Landing flap for the left wing of a 2 m model glider, 12,000 a year. Measure from the hinge line where it crosses the aircraft's centre plane: x aft, y outboard, z up.

The wing's opening starts at y 98.5, and the aileron begins at y 431. The wing's rear face stands 1.3 mm ahead of the hinge line, and 1.5 mm ahead at the underside. The flap continues the wing's section: 4.5 mm above and 5.2 mm below the hinge line there, closing to a 3 mm edge at x 35, z −3.

Three hinges at y 130, 265 and 400 each bring a leaf 10 mm wide and 0.9 mm thick, reaching to x 10.

A control horn with a 13 mm square base sits underneath at x 13, y 335, its face at z −5.2. A backplate above is joined to it by four 4.4 mm posts on a 7.5 mm square, which hold the plates 5.4 mm apart.

The flap turns 35° down, under up to 3 N of air load.

I mould it solid in bead foam. At 329 mm long and 34 mm deep it holds about 68 cm³ and weighs only about 2 g at 30 g/l, so coring would save little, and the 3 mm trailing edge still fills.

The nose decides whether it turns. A square lower corner would swing 1.9 mm ahead of the hinge line at 35°, into the wing's face at 1.5 mm. I bevel the lower nose by 24°, and the corner then stops about 0.4 mm ahead. The upper nose moves away, and 6° is enough there. The flap runs from y 100 to 429, with 1.5 and 2 mm free at its ends.

Slots 1 mm high take the hinge leaves with glue. The horn's seat stands about 0.5 mm out of the underside, and the backplate's is sunk into the top. Between them the foam is 5.8 mm thick, so the posts let it be squeezed by 0.4 mm and no more. Four 4.5 mm holes pass the posts.

The part in FreeCAD (millimetres):

```python
"""Left flap, in the aircraft's frame: x aft, y to the right, z up.

The brief's datum lies at x 465, y 0, z 119.5 here, and its outboard y is negative on this side.
"""

import math
import FreeCAD as App
import Part
from FreeCAD import Vector

GLUE = 0.1  # bond line
EDGE = 3  # trailing edges are the thinnest foam that fills
WING_FOIL = [(0.015, 0.158, -0.13), (0.05, 0.314, -0.221), (0.11, 0.472, -0.279), (0.2, 0.605, -0.295), (0.3, 0.667, -0.281), (0.42, 0.659, -0.238), (0.55, 0.586, -0.188), (0.7, 0.433, -0.129), (0.85, 0.233, -0.064), (1, 0, 0)]
WING = [
    (15, 301, 120, 500, 116.5, 21),
    (200, 301, 120, 500, 116.5, 21),
    (400, 301, 120, 500, 116.5, 21),
    (500, 311, 120.3, 500, 116.5, 20.3),
    (700, 331, 121, 500, 116.7, 18.7),
    (870, 346, 122, 500, 117, 17),
    (920, 354, 123.5, 502, 119, 16),
    (946, 367, 127.5, 504, 124, 14.5),
    (970, 388, 135, 506, 133.5, 12),
    (986, 417, 143, 505, 143, 9),
    (996, 455, 149.5, 501, 149.5, 6),
    (1000, 478, 152, 495, 152, 4),
]
HINGE_X = 465
HINGE_Z = 119.5
HINGE_GAP = 1.3
FLAP_SPAN = (100, 429)
FLAP_HINGES = (130, 265, 400)
FLAP_ROD_Y = 335
LEAF = 10
LEAF_WIDTH = 10
LEAF_THICK = 0.9
FOAM_GRIP = 0.4  # how far screws squeeze the foam before their bosses meet
HORN_BACK = 13
HORN_BASE = 13
HORN_SCREWS = 7.5
HORN_FOAM = 5.4
HORN_SEAT = HORN_BASE + 1  # the flat in the foam under a horn or a backplate
BACKPLATE_BOSS = 4.4  # four of them reach through the foam to the horn
WING_HORN_Z = 114.3


def smooth(rows, counts):
    """More rows between the given ones, on curves that never overshoot them; counts: the steps in each gap."""
    steps = [max(abs(v - u) for u, v in zip(a, b)) for a, b in zip(rows, rows[1:])]
    rates = [[(v - u) / h for u, v in zip(a, b)] for a, b, h in zip(rows, rows[1:], steps)]
    slopes = [rates[0], *([2 * p * q / (p + q) if p * q > 0 else 0 for p, q in zip(a, b)] for a, b in zip(rates, rates[1:])), rates[-1]]
    out = []
    for k, h in enumerate(steps):
        count = counts(h)
        for t in (i / count for i in range(count)):
            out.append([(1 + 2 * t) * (1 - t) ** 2 * a + t * (1 - t) ** 2 * h * p + t * t * (3 - 2 * t) * b + t * t * (t - 1) * h * q for a, b, p, q in zip(rows[k], rows[k + 1], slopes[k], slopes[k + 1])])
    return [*out, list(rows[-1])]


def foil_points(row, foil):
    """An aerofoil from the upper trailing edge round the nose to the lower one."""
    span, x0, z0, x1, z1, thick = row
    skin = lambda f, share, up: Vector(x0 + f * (x1 - x0), span, z0 + f * (z1 - z0) + share * thick + up * f * EDGE / 2)
    return [*(skin(f, upper, 1) for f, upper, _ in foil[::-1]), skin(0, 0, 0), *(skin(f, lower, -1) for f, _, lower in foil)]


def foil_wire(points, foil):
    shares = [f**0.6 for f, *_ in foil]
    curve = Part.BSplineCurve()
    curve.interpolate(Points=points, Parameters=[-s for s in shares[::-1]] + [0.0] + shares)
    return Part.Wire([curve.toShape(), Part.LineSegment(points[-1], points[0]).toShape()])


def stations(rows):
    return smooth(rows, lambda step: max(2, round(step / 45)))


def surface(rows, foil):
    """A flying surface, lofted along y through its aerofoils."""
    return Part.makeLoft([foil_wire(foil_points(row, foil), foil) for row in stations(rows)], True, False, False, 8)


def block(x, y, z):
    """A box between two values on each axis."""
    return Part.makeBox(*(abs(b - a) for a, b in (x, y, z)), Vector(min(x), min(y), min(z)))


def wing_hinge(y):
    """A hinge's origin: x aft, y along the hinge."""
    return Vector(HINGE_X, y, HINGE_Z)


HORN = App.Placement(Vector(HINGE_X + HORN_BACK, FLAP_ROD_Y, WING_HORN_Z), App.Rotation(Vector(1, 0, 0), 180))  # its z points down
HORN_GRID = [(u * HORN_SCREWS / 2, v * HORN_SCREWS / 2) for u in (-1, 1) for v in (-1, 1)]


def control_surface(origin, span, upper=6, lower=6):
    """The room of a control surface, with its nose bevelled above and below by these angles."""
    bevel = lambda angle: HINGE_GAP + 20 * math.tan(math.radians(angle))
    outline = [(HINGE_GAP, 1), (bevel(upper), 21), (120, 21), (120, -21), (bevel(lower), -21), (HINGE_GAP, -1)]
    corners = [Vector(x, span[0], z) for x, z in outline]
    face = Part.Face(Part.makePolygon(corners + corners[:1]))
    return face.extrude(Vector(0, span[1] - span[0], 0)).translated(origin)


def leaf_slot(origin, out=2):
    """The slot for a hinge's aft leaf; it runs on by out on the other side of the hinge."""
    half, tip, thick = LEAF_WIDTH / 2 + GLUE, LEAF + GLUE, LEAF_THICK + GLUE
    return block((-out, tip), (-half, half), (-thick / 2, thick / 2)).translated(origin)


def horn_seats():
    """Flat seats for a horn and its backplate, and the holes for the four bosses."""
    half = HORN_SEAT / 2
    cuts = [block((-half, half), (-half, half), z) for z in ((FOAM_GRIP / 2, 20), (-HORN_FOAM - FOAM_GRIP / 2, -20))]
    cuts += [Part.makeCylinder((BACKPLATE_BOSS + GLUE) / 2, HORN_FOAM + 2, Vector(u, v, 1), Vector(0, 0, -1)) for u, v in HORN_GRID]
    return [cut.transformed(HORN.toMatrix()) for cut in cuts]


def horn_pad():
    """Raises a horn's seat out of the wing's underside, so that the screws squeeze the foam."""
    half = HORN_SEAT / 2
    return block((-half, half), (-half, half), (FOAM_GRIP / 2, -HORN_FOAM / 2)).transformed(HORN.toMatrix())


span = FLAP_SPAN
hinges = FLAP_HINGES
lower = 24

part = surface(WING, WING_FOIL).common(control_surface(wing_hinge(0), span, lower=lower))
part = part.fuse(horn_pad()).removeSplitter()
for tool in [*(leaf_slot(wing_hinge(y)) for y in hinges), *horn_seats()]:
    part = part.cut(tool)

result = part.mirror(Vector(0, 0, 0), Vector(0, 1, 0))
Part.show(result)
```
